Our floor robot looks for stairs with three infrared sensors, each an emitter and a receiver in two wells side by side. Each well needs a cover at its lower end that keeps dust out, lets infrared through and hides the parts.

Measured from the sensor's middle, the recess for one well has its corners at (14.15, 2.95), (14.15, 0.14) and (11.06, -2.95), and runs in to a rib between the wells. The other well is its mirror image. The rib is 1 wide, so its face is at x = 0.5, and it stands 0.8 down from the wells' end face. It is there so that light can't cross from emitter to receiver except by way of the floor. Round each well there's a flat land about 1.1 wide on the outer sides. There is no load beyond an occasional wipe. We build 30,000 robots a year, with six covers each. That makes 180,000 a year.

One cover across both wells would carry light sideways through its own thickness, straight past the rib. So each well gets its own.

It is a flat piece of dark PET that passes infrared, 0.5 thick. The rib then stands 0.3 below it and still screens one window from the other. The outline runs from x = 0.55 to 14 and is 5.6 wide, with one corner cut off like the recess, about 0.15 clear of its sides. Corners are rounded by 1.

Because the piece is flat and has no front or back, the same shape turned over fits the mirrored well. That leaves one die for all 180,000.

A steel-rule die cuts it from sheet, and adhesive on the land holds it.

The part in FreeCAD (millimetres):

```python
"""Cliff window. Dark film that passes infrared; turned over, it fits the other well."""

import math

import FreeCAD as App
import Part
from FreeCAD import Vector

CLIFF_HALF = [(14, 2.8), (14, 0.2), (11, -2.8)]
WINDOW_T = 0.5
SEPTUM = 2


def outline(points, r=0):
    """A polygon, its corners rounded by r or by a point's third number."""
    corners = [Vector(p[0], p[1], 0) for p in points]
    rounds = []
    for i, p in enumerate(points):
        corner = corners[i]
        radius = p[2] if len(p) > 2 else r
        back = (corners[i - 1] - corner).normalize()
        ahead = (corners[(i + 1) % len(corners)] - corner).normalize()
        half = back.getAngle(ahead) / 2
        start = corner + back * (radius / math.tan(half))
        middle = corner + (back + ahead).normalize() * (radius / math.sin(half) - radius)
        end = corner + ahead * (radius / math.tan(half))
        rounds.append((radius, start, middle, end))
    edges = []
    for i, (radius, start, middle, end) in enumerate(rounds):
        edges.append(Part.LineSegment(rounds[i - 1][3], start).toShape())
        if radius:
            edges.append(Part.Arc(start, middle, end).toShape())
    return Part.Face(Part.Wire(edges))


WINDOW = [(SEPTUM / 2 - 0.45, CLIFF_HALF[0][1]), *CLIFF_HALF, (SEPTUM / 2 - 0.45, CLIFF_HALF[-1][1])]
sketch = outline(WINDOW, 1)
thickness = WINDOW_T

result = sketch.extrude(Vector(0, 0, thickness))
Part.show(result)
```
